- Sits on a drone's two cross tubes. Four carry the cargo plate; the other four only keep rubber sleeves in place.
- Datum: the axis of the level cross tube, 20 mm in diameter.
- The plate, 4 mm thick, lies above. At each support it has two 3.4 mm holes, 10.5 mm either side of the tube's axis, for M3 x 10 screws from above.
- Rubber sleeves, 32 mm across, cover the tube on both sides and can be cut to suit. The plate mustn't rest on them.
- Load: 245 N down at each support, 490 N in a 2 g landing.
- Rain and vibration.
- 640 a year.

The plate presses down, so the ring mainly spreads that load on the tube: 490 N over 20 x 6 mm is about 4 MPa. The screws only stop the plate from lifting or sliding.

That allows a 6 mm thick ring, milled from 6061 flat bar and bonded on the tube with 0.2 mm for the adhesive. The top is a flat 17 mm above the axis. The sleeves reach 16 mm, so the plate clears them by 1 mm. The lower half is round, 34 mm across, and stands just proud of the rubber, which it keeps from creeping along the tube.

The M3 threads go down beside the bore. At 10.5 mm off the axis they end above its widest part, so 7 mm of thread fits without breaking in, and the screw uses 6 of it. All eight are alike, which saves a second part.

CAD program (build123d, mm):

```python
"""Payload ring. The tube's axis is z here, and the plate lies toward +y."""

from functools import cache
from math import acos, radians, sin, tan
from build123d import *

GLUE_GAP = 0.2
PITCH = {3: 0.5, 4: 0.7, 5: 0.8, 6: 1, 8: 1.25, 16: 1}
SKID_D = 20
RING_D = 34
RING_T = 6
RING_SCREW = 10.5
RING_THREAD = 7


def outline(*corners):
    """A face through corners (x, y) or (x, y, radius)."""
    spots, edges, ends = [Vector(*c[:2]) for c in corners], [], []
    for k, corner in enumerate(corners):
        p = spots[k]
        if len(corner) < 3 or not corner[2]:
            ends.append((p, None, p))
            continue
        a, b = (spots[k - 1] - p).normalized(), (spots[(k + 1) % len(spots)] - p).normalized()
        half, r = acos(a.dot(b)) / 2, corner[2]
        ends.append((p + a * r / tan(half), p + (a + b).normalized() * (r / sin(half) - r), p + b * r / tan(half)))
    for (start, middle, end), (following, _, _) in zip(ends, ends[1:] + ends[:1]):
        if middle is not None:
            edges.append(Edge.make_three_point_arc(start, middle, end))
        if (following - end).length > 1e-6:
            edges.append(Edge.make_line(end, following))
    face = Face(Wire(edges))
    return face if face.normal_at().Z > 0 else -face


def turned(*corners):
    """A solid of revolution about z, through corners (r, z)."""
    return Solid.revolve(Plane.XZ * outline(*corners), 360, Axis.Z)


def blind_thread(d, depth):
    """The room of a tapped hole from z = 0 down, with the drill's run-out under it."""
    core, drilled = (d - PITCH[d]) / 2, depth + 2 * PITCH[d]
    return turned((0, 0), (d / 2, 0), (d / 2, -depth), (core, -depth), (core, -drilled), (0, -drilled - core * tan(radians(20))))


@cache
def make_payload_ring():
    r = RING_D / 2
    with BuildPart() as ring:
        extrude(outline((-r, r, 2), (-r, -r, r), (r, -r, r), (r, r, 2)), amount=RING_T / 2, both=True)
        Hole((SKID_D + GLUE_GAP) / 2)
        with Locations(*[Pos(x, r, 0) * Rot(-90, 0, 0) for x in (-RING_SCREW, RING_SCREW)]):
            add(blind_thread(3, RING_THREAD), mode=Mode.SUBTRACT)
    return ring.part


result = make_payload_ring()
```
